Two pawls, one at each end, hold a stack of microplates by the lowest flange, bearing 25 N each; they let one plate go when a solenoid opens them, and give way when a plate is pushed up from below. Measured from the pivot, two 5 mm pins in a block 45.6 mm wide, outward and upward, the flange rests at +29 mm and ends at -9.6, give or take 0.7 with the magazine's own play, and the plate's side above it is at -11.75. A set screw stops the shut pawl from above at +13.5 outward and -8.5 upward, 9.5 mm beside the middle, a spring presses down at -5, and a 5.5 mm plunger with a 2 mm cross pin, 16 mm long, pulls down 1.7 mm at +10.6; spills and 70% ethanol reach the part, and the yearly need is 2,000.

Stainless 304 bears the wet and the rubbing. At 2,000 a year, laser-cut 1.5 mm sheet with two bends needs no special tool. The pivot holes are drilled after bending, so that they line up.

The pawl is a U round its block, with a finger on each side, so a plate rests on two points at each end. The tips stand at -11.3 mm: 1.7 mm under the flange, 1.0 mm at the worst of its play, and 0.45 mm off the side of the plate below, which has 0.3 mm of play in its nest, when they close above its flange. Under each tip the edge slopes at 22 degrees to the vertical, so a rising flange pushes the pawl aside.

The tail is forked, with a slot of 10.5 mm round the plunger, and the cross pin lies over both prongs. One prong meets the set screw with 25 x 11.3 / 13.5 = 21 N. As a beam between the sides, the 13 mm wide web sees 21 x 14.45 x 33.45 / 47.9 = 212 N mm, or 43 MPa in bending, which is little for this steel.

The model, in OpenSCAD:

```openscad
// Pawl. x counts outward from the middle of the plate, z upward from the bench;
// the pivot, from which the brief measures, is at x = 73.5 and z = 147.

$fn = 96;
eps = 0.01;

Z_STACK = 176;  // underside of a stack, on the pawls
SHEET = 1.5;  // thickness of the pawl's sheet
SIDE_T = 3;  // walls of the chassis, which carry the solenoids
HALF = 95;  // half the width over the walls
INSIDE = HALF - SIDE_T;
PAWL_PIVOT = [73.5, 147];
PAWL_TIP = 62.2;
PAWL_HALF = 23.2;
PAWL_WEB = 138.5;
PAWL_HEEL = 66;
PAWL_PIN = 5;
PULL_SOLENOID_AXIS = 7.9;  // plunger axis above the base
SOLENOID_X = INSIDE - PULL_SOLENOID_AXIS;

finger = [
    [PAWL_HEEL, 130], [79, 130], [79, 152], [71, 154],
    [67.5, Z_STACK], [PAWL_TIP, Z_STACK], [PAWL_TIP, Z_STACK - 1],
    [65, 168], [65, 150], [PAWL_HEEL, 144]
];

module block(x0, x1, y0, y1, z0, z1) {
    translate([x0, y0, z0])
        cube([x1 - x0, y1 - y0, z1 - z0]);
}

// Upright rectangle, centred on x = 0, with rounded corners
module rounded(half, z0, z1, r) {
    offset(r = r) offset(delta = -r)
        translate([-half, z0])
            square([2 * half, z1 - z0]);
}

// Sheet that is bent to a U, with an inner radius of one thickness
module channel() {
    difference() {
        rounded(PAWL_HALF + SHEET, PAWL_WEB - SHEET, Z_STACK + 10, 2 * SHEET);
        rounded(PAWL_HALF, PAWL_WEB, Z_STACK + 20, SHEET);
    }
}

module pawl() {
    difference() {
        union() {
            intersection() {
                translate([60, 0, 0])
                    rotate([90, 0, 90])
                        linear_extrude(height = 20)
                            channel();
                rotate([90, 0, 0])
                    linear_extrude(height = 60, center = true)
                        polygon(finger);
            }
            // tail, forked round the solenoid's plunger
            block(78, INSIDE - 2, -19, 19, PAWL_WEB - SHEET, PAWL_WEB);
        }
        translate([SOLENOID_X, 0, PAWL_WEB - SHEET - eps])
            linear_extrude(height = SHEET + 2 * eps)
                hull() {
                    circle(d = 10.5);
                    translate([20, 0]) circle(d = 10.5);
                }
        translate([PAWL_PIVOT[0], 0, PAWL_PIVOT[1]])
            rotate([90, 0, 0])
                cylinder(d = PAWL_PIN + 0.1, h = 60, center = true);
    }
}

pawl();
```
